- Datum: the axis of a fixed steel eyelet on the inside of an exoskeleton's thigh. Y points toward the webbing.
- The eyelet has a 13 mm shank and 4.2 mm between its faces. The anchor must swivel on it freely, to follow the pull.
- The eyelet is screwed to a flat clamp piece, which lies under the anchor and reaches 31 mm from the axis. The webbing's fold must stay clear of it.
- The other neighbour is the seat sling: webbing 60 mm wide and 2 mm thick. It may not be pierced, and is looped.
- Load: a 100 kg wearer who slumps at 2 g, shared by two anchors, so 1 kN each.
- The thigh is close by, so nothing may stand out beyond the eyelet.
- No edge may chafe the webbing.
- 120 a year.

All forces lie in one plane, so the anchor is a flat plate: 4 mm of 7075, laser-cut. That leaves 0.2 mm of play between the eyelet's faces. The hole is 13.3 mm, so it swivels, and bears 1,000 / (13 × 4) = 19 MPa.

The webbing passes a slot 62 mm wide and 6 mm high and folds round the bar beside it. The slot begins 36 mm from the axis, so the fold clears the clamp piece by at least 5 mm however the anchor swivels. The bar is the weakest place. Spread over a 62 mm span, 1 kN bends it by 7,750 N mm. At 8 mm wide and 4 mm thick its section modulus is 42.7 mm³, which gives 180 MPa, well under the alloy's yield strength.

From the slot the plate tapers to the eye, so the pull runs in two straight flanks. The part between them carries little and is cut out.

Laser edges are sharp, so the pieces are tumbled until nothing can cut the webbing.

CAD program (CadQuery, mm):

```python
"""Sling anchor. Swivels on its eyelet. A slump of 2 g is 1 kN a side: 180 MPa in the bar, 19 in the eye."""

import cadquery as cq


def both_sides(half):
    """Corners to the right of the Y axis, followed by their mirror images."""
    return half + [(-x, y) for x, y in half[::-1]]


BAR_T, WEB_SLOT = 4, 6                         # webbing passes a slot, and folds back round the bar beside it
SLING_WIDTH = 60
SLING_BAR = (42, 50)
EYELET_PLAY = 0.3
SLING_EYELET = dict(m=6, shank=13, grip=BAR_T + 0.2, flange=22, top=7)           # the sling's anchor swivels on it

near, far = SLING_BAR
half = SLING_WIDTH / 2 + 1

plate = (
    cq.Workplane("XY")
    .polyline(both_sides([(9, -13), (half + 6, near - WEB_SLOT - 4), (half + 6, far)]))
    .close()
    .extrude(BAR_T)
    .edges("|Z and (not <Y)")
    .fillet(6)
    .edges("|Z and <Y")
    .fillet(9)
)

slot = (
    cq.Workplane("XY")
    .center(0, near - WEB_SLOT / 2)
    .rect(2 * half, WEB_SLOT)
    .extrude(BAR_T)
    .edges("|Z")
    .fillet(1)
)

window = (
    cq.Workplane("XY")
    .polyline(both_sides([(12, 14), (23, near - WEB_SLOT - 5)]))
    .close()
    .extrude(BAR_T)
    .edges("|Z")
    .fillet(3)
)

eye = cq.Workplane("XY").circle((SLING_EYELET["shank"] + EYELET_PLAY) / 2).extrude(BAR_T)

result = plate.cut(slot).cut(window).cut(eye)
```
